At each end of a servo motor's stator, 47.8 mm of thin steel sheets meet an aluminium housing that carries a bearing, and this part must make that joint true, tight and electrically conducting. The sheets are 89 mm square with 59 mm flats and 6 mm notch radii; M5 screws pass at (±39, ±24) from the axis and clamp with 8 kN in all. One 4 mm dowel stands at (24, 39), seen from the front at both ends. Each housing has a seat of 84 H7, 2.85 mm deep, whose last 1.15 mm belongs to an O-ring. The potted winding head passes through at 79.6 mm diameter. The finished stack measures 50.8 ±0.05 mm. Make 12,000 a year, all alike.

Sheets vary in thickness, so the stack's length and truth must come from something that can be machined afterwards. I blank a plate of S235, which welds readily to the sheets, and mill it once it is on the stack, located from the stator's bore.

The finished plate is 1.5 mm thick under the housing's face, so two of them bring 47.8 mm to 50.8. A spigot of 83.99 js7 rises 1.7 mm into the 84 H7 seat; at worst it sits 0.031 mm off centre, and it leaves the O-ring its 1.15 mm. The bore follows the winding head at 79.6 mm, which makes the spigot's wall about 2.2 mm.

The plate at the other end is turned over, which would put a single dowel hole on the wrong side. I drill both upper ears, and one part serves both ends. Its faces stay unpainted to earth the stack.

CAD program (FreeCAD, mm):

```python
"""Stack end plate. z = 0 lies on the sheets. It has a dowel hole in both upper ears, so that it serves either end."""

import FreeCAD as App
import Part
from FreeCAD import Vector

FRAME = 89
FLAT = 59  # width of each side between the notches
NOTCH_R = 6
EDGE_R = 1.2
EAR_ACROSS, EAR_OUT = 24, 39  # every lengthwise screw and dowel stands in an ear beside a notch
TIE_SPOTS = [(i * EAR_OUT, j * EAR_ACROSS) for i in (1, -1) for j in (1, -1)]
COVER_SPOTS = [(i * EAR_ACROSS, j * EAR_OUT) for i in (1, -1) for j in (1, -1)]
DOWEL_SPOT = COVER_SPOTS[0]  # one dowel clocks each housing on the stack
TIE_HOLE = 5.5
STACK_SPIGOT_D, STACK_SPIGOT_H = 83.99, 1.7  # js7: centres each housing by its O-ring seat (84 H7)
STACK_SPIGOT_LEAD_IN = 0.3
END_PLATE_T = 1.5
GROOVE_R, GROOVE_DEEP = 2, 0.7  # along the top of the stack; it shows which way a sheet lies
STACK_DOWEL_HOLE = 4.2
POT_D = 79.6


def frame_outline(height):
    """The square with four rounded notches that housings, stack and cover share."""
    wide = Part.makeBox(FRAME, FLAT, height, Vector(-FRAME / 2, -FLAT / 2, 0))
    tall = Part.makeBox(FLAT, FRAME, height, Vector(-FLAT / 2, -FRAME / 2, 0))
    outline = wide.fuse(tall).removeSplitter()
    upright = [e for e in outline.Edges if e.BoundBox.ZLength > height / 2]
    outline = outline.makeFillet(NOTCH_R, [e for e in upright if max(abs(e.CenterOfMass.x), abs(e.CenterOfMass.y)) < FLAT / 2 + 1])
    upright = [e for e in outline.Edges if e.BoundBox.ZLength > height / 2]
    return outline.makeFillet(EDGE_R, [e for e in upright if max(abs(e.CenterOfMass.x), abs(e.CenterOfMass.y)) > FRAME / 2 - 1])


def stack_outline(height):
    """The rim and the holes that sheets and end plates share."""
    cuts = [Part.makeCylinder(GROOVE_R, height + 2, Vector(0, FRAME / 2 + GROOVE_R - GROOVE_DEEP, -1))]
    cuts += [Part.makeCylinder(TIE_HOLE / 2, height + 2, Vector(x, y, -1)) for x, y in TIE_SPOTS]
    cuts.append(Part.makeCylinder(STACK_DOWEL_HOLE / 2, height + 2, Vector(DOWEL_SPOT[0], DOWEL_SPOT[1], -1)))
    return frame_outline(height).cut(cuts)


plate = stack_outline(END_PLATE_T)
plate = plate.cut(Part.makeCylinder(STACK_DOWEL_HOLE / 2, END_PLATE_T + 2, Vector(-DOWEL_SPOT[0], DOWEL_SPOT[1], -1)))

top = END_PLATE_T + STACK_SPIGOT_H
spigot = Part.makeCylinder(STACK_SPIGOT_D / 2, top)
spigot = spigot.makeChamfer(STACK_SPIGOT_LEAD_IN, [e for e in spigot.Edges if e.CenterOfMass.z > top - 0.01])
plate = plate.fuse(spigot).removeSplitter()
plate = plate.cut(Part.makeCylinder(POT_D / 2, top + 2, Vector(0, 0, -1)))

result = plate
Part.show(result)
```
